- Joins one end of twelve 18650 lithium cells in parallel. Two are needed per group, and four groups in series make a 30 A battery.
- Cells: nickel-plated steel, 18.4 mm across, 19.6 mm apart in staggered rows. Measured up from the tube's axis, three lie at -40 mm, four at -23 and five at -6.
- Plus end: the caps stand 1 mm above the cans' rims, which are minus. A 1 mm PET insulator with a 9 mm hole for each cap lies between rims and strap. Minus end: the strap lies on the bare cans.
- If one cell shorts inside, the strap must cut it off from the other eleven.
- Next group: a copper link is bolted on with two M3 screws, 8 mm apart, at 10 mm up and 9 mm to one side.
- Nothing may be soldered near the cells.
- Room: a circle of 110 mm about the axis, and under 0.5 mm of thickness.
- 800 a year.

The strap is spot-welded to the cells, so I use what the cans are made of: steel, 0.2 mm thick, nickel-plated. Steel's resistance also helps it to act as a fuse.

Each cell gets its own tongue, 7.2 mm across, cut free by a 1 mm slot except for a neck 1 mm wide and 3.5 long. In normal use a neck carries 30 / 12 = 2.5 A. I estimate that it melts at about 45 A, to be tested; eleven neighbours reach that when each feeds 4.1 A into a shorted cell. Only the strap at the plus end can cut a cell off, which is enough: at the minus end the sheet touches the bare can outside the slot and bridges the neck. At the plus end the insulator must be in place before the strap goes on, or the sheet shorts the cells on their rims. A 0.5 mm slit splits the tongue between the two weld points, so the welding current goes through the can and not across the strap.

The sheet ends 7 mm beyond the outer cell centres, but a neck reaches 7.1 mm. In the lowest row the necks therefore point upward; otherwise they would run out of the edge.

A 16 mm wide tab rises to the link, with two 3.4 mm holes. Laser cutting handles the fine slots without a die.

The model, in build123d:

```python
"""Cell strap."""

import math
from build123d import *

CLEAR = {2: 2.2, 2.5: 2.7, 3: 3.4, 4: 4.5}  # clearance holes
CELL_PITCH = 19.6
CELL_LOW = -40
STRAP_T = 0.2
CELLS = [((k - (n - 1) / 2) * CELL_PITCH, CELL_LOW + row * CELL_PITCH * math.cos(math.radians(30))) for row, n in enumerate((3, 4, 5)) for k in range(n)]
STRAP_MARGIN, TONGUE_D, TONGUE_SLOT, FUSE_NECK, WELD_SLIT = 7, 7.2, 1, (1, 3.5), 0.5  # each cell is welded to a slit tongue, whose neck melts at about 45 A
TAB_W, TAB_Y = 16, 9  # the tabs stand to starboard and to port in turn, so that a driver passes one joint on its way to the next
LINK_H = 8
LINK_Z = 10
LINK_SCREW_Y = 4
LINK_EAR_Y = 11


def pack_outline(margin):
    """Round the middles of the cells."""
    (low_y, low), (top_y, top) = CELLS[2], CELLS[-1]
    with BuildSketch() as shape:
        Polygon((-low_y, low), (low_y, low), (top_y, top), (-top_y, top), align=None)
        offset(amount=margin)
    return shape.sketch


def tongue_slot():
    """What is cut out round one cell's tongue, whose neck lies along -Y."""
    r, (neck_w, neck_l) = TONGUE_D / 2, FUSE_NECK
    with BuildSketch() as slot:
        Circle(r + TONGUE_SLOT)
        Rectangle(neck_w + 2 * TONGUE_SLOT, r + neck_l, align=(Align.CENTER, Align.MAX))
        Circle(r, mode=Mode.SUBTRACT)
        Rectangle(neck_w, r + neck_l, align=(Align.CENTER, Align.MAX), mode=Mode.SUBTRACT)
        with Locations((0, r / 2)):
            Rectangle(WELD_SLIT, r + TONGUE_SLOT)
    return slot.sketch


LINK_TOP = LINK_Z + LINK_H / 2
LINK_SCREWS, LINK_EARS = ([(side * y, LINK_Z) for side in (-1, 1)] for y in (LINK_SCREW_Y, LINK_EAR_Y))

with BuildPart() as strap:
    with BuildSketch() as shape:
        add(pack_outline(STRAP_MARGIN))
        with Locations((TAB_Y, LINK_TOP)):
            Rectangle(TAB_W, LINK_TOP - CELLS[-1][1], align=(Align.CENTER, Align.MAX))
        fillet(shape.vertices().filter_by(lambda v: abs(v.X - TAB_Y) < TAB_W and v.Y > CELLS[-1][1]), 2)
        with Locations(*[(TAB_Y + y, z) for y, z in LINK_SCREWS]):
            Circle(CLEAR[3] / 2, mode=Mode.SUBTRACT)
        with Locations(*[Pos(y, z) * Rot(0, 0, 180 * (z == CELL_LOW)) for y, z in CELLS]):
            add(tongue_slot(), mode=Mode.SUBTRACT)
    extrude(amount=STRAP_T)

result = strap.part
```
